- Drives a gear wheel from a servo motor's shaft, with frequent reversals and no play. It must come off with hand tools.
- Datum: the motor's mounting face; distances run forward.
- Wheel: module 0.6, 20°, lying from 16 to 26 mm. This part has 40 teeth.
- Shaft: 8 mm, ending at 25, with a key 3 wide that stands 5.2 from the axis, from 8 to 24.
- Clamping bush on the shaft: a cone of 3° half-angle, 10.4 across at 13.7 and 9.3 at 24.2; behind it a flange 20 across, back to 6.7, with four M3 threads on a 15 mm circle, 45° off the key. It grips when drawn forward.
- Screws: M3 x 20 cap screws, from the front.
- Room: from 2.5 to 36 mm.
- Load: 1.12 N m peak.
- 100,000 a year.

At 12 mm radius the peak puts 93 N on the teeth. Over 10 mm of face that is about 40 MPa at the root, so plain C45 serves, hobbed from a turned blank.

The teeth are 15.5 wide, with 1.3 mm chamfers, and run full from 14.8 to 27.7 mm, past both edges of the wheel. Behind them a 22 mm hub houses the bush's flange in a recess 20.2 across and 8 deep.

The bore's taper matches the cone and leaves 0.8 mm between flange and recess floor, which the screws draw on. Four 3.4 mm holes pass them and leave 2 mm under the teeth's roots, but only 0.6 mm toward the taper.

A 3° cone locks by itself. So two M3 threads lie between the holes, 6 mm long at the recess's floor: two of the screws, moved there, press pinion and bush apart. The keyway is 3.05 wide and reaches 5.45, clear of the key's top.

The bush leaves no play on the shaft, but on a fixed mount the mesh would miss that need: the teeth are 0.04 mm thin at the pitch circle, which at the standard centre distance lets the shaft turn 0.2° at each reversal. Setting the motor about 0.055 mm closer to the wheel closes that only at the tightest point of a turn, since run-out opens it again elsewhere. So the designer of the motor's mount is asked for a ball slide toward the wheel, with 0.3 mm of travel either way and a spring of 60 N that keeps both flanks touching all the way round. The slide must be preloaded, as any play sideways would come back at the teeth. Freedom from play hangs on that mount; the model below has only the pinion. The peak parts the teeth with 93 N x tan 20° = 34 N, so a spring of 60 N leaves 26 N for friction in the slide. The loaded flank then bears 129 N, about 55 MPa at the root, which C45 still takes. With the motor 0.055 mm closer, the tips keep 0.095 mm of their usual 0.15 mm from the wheel's roots, so the teeth need no other shape.

The part in CadQuery (millimetres):

```python
"""Pinion, with z = 0 on its outer face, 29 mm in front of the motor's mounting face, and z toward the motor."""

import math
import cadquery as cq

M3 = 3
M3_CLEAR = 3.4
MODULE, TEETH, PRESSURE_ANGLE = 0.6, 40, 20
BACKLASH = 0.04  # at the standard centre distance; the motor's sprung mount takes it up
PINION_D = MODULE * (TEETH + 2)
PINION_LENGTH = 22.5
FACE_WIDTH = 15.5
TOOTH_CHAMFER = 1.3
PINION_HUB_D = 22
PINION_EDGE = 0.5
CLAMP_PCD = 15
CLAMP_ANGLES = [45 + 90 * k for k in range(4)]  # from the key
JACK_ANGLES, JACK_THREAD = (90, 270), 6  # two of the screws, moved to these holes, press the bush out
RECESS_D, RECESS_DEPTH = 20.2, 8
PINION_BORE = 9.1
HUB_KEYWAY_W, HUB_KEYWAY_TO = 3.05, 5.45
TAPER = 3  # half the cone's angle
BUSH_CONE_D = 10.4
BUSH_DRAW = 0.8  # the gap that the screws draw across


def slope(degrees):
    return math.tan(math.radians(degrees))


def polar(radius, degrees):
    return radius * math.cos(math.radians(degrees)), radius * math.sin(math.radians(degrees))


def half_section(*corners):
    """The half section of a turned piece, from (diameter, z) corners."""
    return cq.Workplane("XZ").polyline([(d / 2, z) for d, z in corners]).close()


def gear_outline():
    """Involute teeth, with one tooth on +x."""
    pitch_r, step = MODULE * TEETH / 2, 360 / TEETH
    base_r, root_r, tip_r = pitch_r * math.cos(math.radians(PRESSURE_ANGLE)), pitch_r - 1.25 * MODULE, PINION_D / 2

    def half_angle(r):
        involute = lambda angle: math.tan(angle) - angle
        return math.degrees((math.pi * MODULE - 2 * BACKLASH) / 4 / pitch_r + involute(math.radians(PRESSURE_ANGLE)) - involute(math.acos(min(base_r / r, 1))))

    outline = cq.Workplane("XY").moveTo(*polar(root_r, -half_angle(root_r)))
    for angle in (step * k for k in range(TEETH)):
        outline = (
            outline
            .threePointArc(polar(pitch_r, angle - half_angle(pitch_r)), polar(tip_r, angle - half_angle(tip_r)))
            .lineTo(*polar(tip_r, angle + half_angle(tip_r)))
            .threePointArc(polar(pitch_r, angle + half_angle(pitch_r)), polar(root_r, angle + half_angle(root_r)))
        )
        if angle < step * (TEETH - 1):
            outline = outline.lineTo(*polar(root_r, angle + step - half_angle(root_r)))
    return outline.close()


def pinion_outside():
    """The turned blank, from its outer face to the hub's end."""
    chamfered = PINION_D - 2 * TOOTH_CHAMFER
    return [(chamfered, 0), (PINION_D, TOOTH_CHAMFER), (PINION_D, FACE_WIDTH - TOOTH_CHAMFER), (chamfered, FACE_WIDTH), (PINION_HUB_D, FACE_WIDTH),
            (PINION_HUB_D, PINION_LENGTH - PINION_EDGE), (PINION_HUB_D - 2 * PINION_EDGE, PINION_LENGTH)]


def pinion_inside():
    """Bore, taper and the recess for the bush's flange."""
    floor = PINION_LENGTH - RECESS_DEPTH
    mouth = BUSH_CONE_D - 2 * BUSH_DRAW * slope(TAPER)
    return [(PINION_BORE, 0), (PINION_BORE, floor - (mouth - PINION_BORE) / 2 / slope(TAPER)), (mouth, floor), (RECESS_D, floor), (RECESS_D, PINION_LENGTH)]


JACK_PLACES = [polar(CLAMP_PCD / 2, angle) for angle in JACK_ANGLES]

hub = cq.Workplane("XY").circle(PINION_HUB_D / 2).extrude(PINION_LENGTH)
turned = half_section(*pinion_outside(), *reversed(pinion_inside())).revolve(360, (0, 0, 0), (0, 1, 0))
keyway = cq.Workplane("XY").box(HUB_KEYWAY_TO, HUB_KEYWAY_W, PINION_LENGTH, centered=(False, True, False))

pinion = (
    gear_outline().extrude(FACE_WIDTH)
    .union(hub)
    .intersect(turned)
    .faces("<Z").workplane(origin=(0, 0, 0))
    .pushPoints([polar(CLAMP_PCD / 2, angle) for angle in CLAMP_ANGLES])
    .hole(M3_CLEAR)
    .faces("<Z").workplane(origin=(0, 0, 0))
    .pushPoints(JACK_PLACES)
    .cboreHole(M3, M3_CLEAR, PINION_LENGTH - RECESS_DEPTH - JACK_THREAD)
    .cut(keyway)
)

result = pinion
```
